Background: a plastic track sprocket has to be fixed to a steel drive shaft. This part joins them.

Datum: the shaft's 20 mm shoulder, counted outward.

- Shaft nose: 15 mm in diameter, 21 mm long, with a key 5 mm wide and 18 mm long, round-ended, that stands 2 mm proud. An M6 screw in its end pulls a cap against the assembly.
- Sprocket: its inner face is at 7 mm and it is 15 mm thick, with a 28 mm bore. On a 44 mm circle it has two opposite 8 mm dowel holes and four 6.6 mm holes at 45° to them. Its flat web reaches 91 mm in diameter.
- The cap must squeeze the sprocket by 0.1 mm before it meets this part.
- A fixed bearing housing ends 4 mm inward of the datum.
- Torque is 17.9 N m, reversing. Wet and muddy.
- 300 a year.

The key decides the material. 17.9 N m at 7.5 mm radius is 2.4 kN, on a key side of 2 × 13 mm: 92 MPa, reversing at every change of direction. C45 steel carries that without the keyway wearing loose; blackening, kept oiled, slows rust.

The form is a flange with a boss. The flange is 7 mm thick, which puts the sprocket where it belongs, and 58 mm in diameter, enough to back the 44 mm hole circle. It holds two pressed dowels for the torque and four M6 threads for the clamping screws.

The boss is 27.9 mm in diameter and centres the sprocket. The total length is 21.9 mm, so the boss ends 0.1 mm short of the sprocket's outer face and the cap pinches the plastic first. Over the keyway about 3.8 mm of steel remains.

Bore, boss and flange face are turned in one chucking so that they run true. The keyway is then broached right through.

CAD program (FreeCAD, mm):

```python
"""Hub."""

import math
import FreeCAD as App
import Part
from FreeCAD import Vector

STOUT_DOWEL_D = 8
DOWEL_GRIP = 0.03
LEAD_IN = 0.5
SHAFT_END_D = 15
KEY_W = 5
KEYWAY_DEPTH = 2.3
HUB_D = 58
HUB_T = 7
HUB_BOSS_D = 28
HUB_PCD = 44
HUB_PINCH = 0.1
SPROCKET_WEB = 7.5
HUB_L = HUB_T + 2 * SPROCKET_WEB - HUB_PINCH


def circle_of(count, pcd, start=0):
    """Points evenly spaced on a circle."""
    return [Vector(pcd / 2 * math.cos(a), pcd / 2 * math.sin(a), 0) for a in (math.radians(start + 360 * k / count) for k in range(count))]


HUB_SCREWS = circle_of(4, HUB_PCD, 45)
HUB_DOWELS = circle_of(2, HUB_PCD, 90)


def chamfered(corners):
    """The points (diameter, z) of a turned outline; a third number chamfers that corner."""
    points = []
    for k, (d, z, *chamfer_size) in enumerate(corners):
        if not chamfer_size:
            points.append((d, z))
            continue
        for other in (corners[k - 1], corners[(k + 1) % len(corners)]):
            share = chamfer_size[0] / math.hypot((other[0] - d) / 2, other[1] - z)
            points.append((d + (other[0] - d) * share, z + (other[1] - z) * share))
    return points


def half_section(corners):
    """The face from which a turned piece is revolved about Z."""
    points = [Vector(d / 2, 0, z) for d, z in chamfered(corners)]
    return Part.Face(Part.makePolygon(points + [points[0]]))


HUB_SECTION = [
    (SHAFT_END_D, 0, LEAD_IN), (HUB_D, 0, LEAD_IN), (HUB_D, HUB_T, LEAD_IN), (HUB_BOSS_D - 0.1, HUB_T),
    (HUB_BOSS_D - 0.1, HUB_L, 1), (SHAFT_END_D, HUB_L, LEAD_IN),
]

hub = half_section(HUB_SECTION).revolve(Vector(0, 0, 0), Vector(0, 0, 1), 360)
hub = hub.cut(Part.makeBox(SHAFT_END_D / 2 + KEYWAY_DEPTH, KEY_W, HUB_L, Vector(0, -KEY_W / 2, 0)))
for p in HUB_SCREWS:
    hub = hub.cut(Part.makeCylinder(6 / 2, HUB_L, p))  # M6
for p in HUB_DOWELS:
    hub = hub.cut(Part.makeCylinder((STOUT_DOWEL_D - DOWEL_GRIP) / 2, HUB_L, p))

result = hub.removeSplitter()
Part.show(result)
```
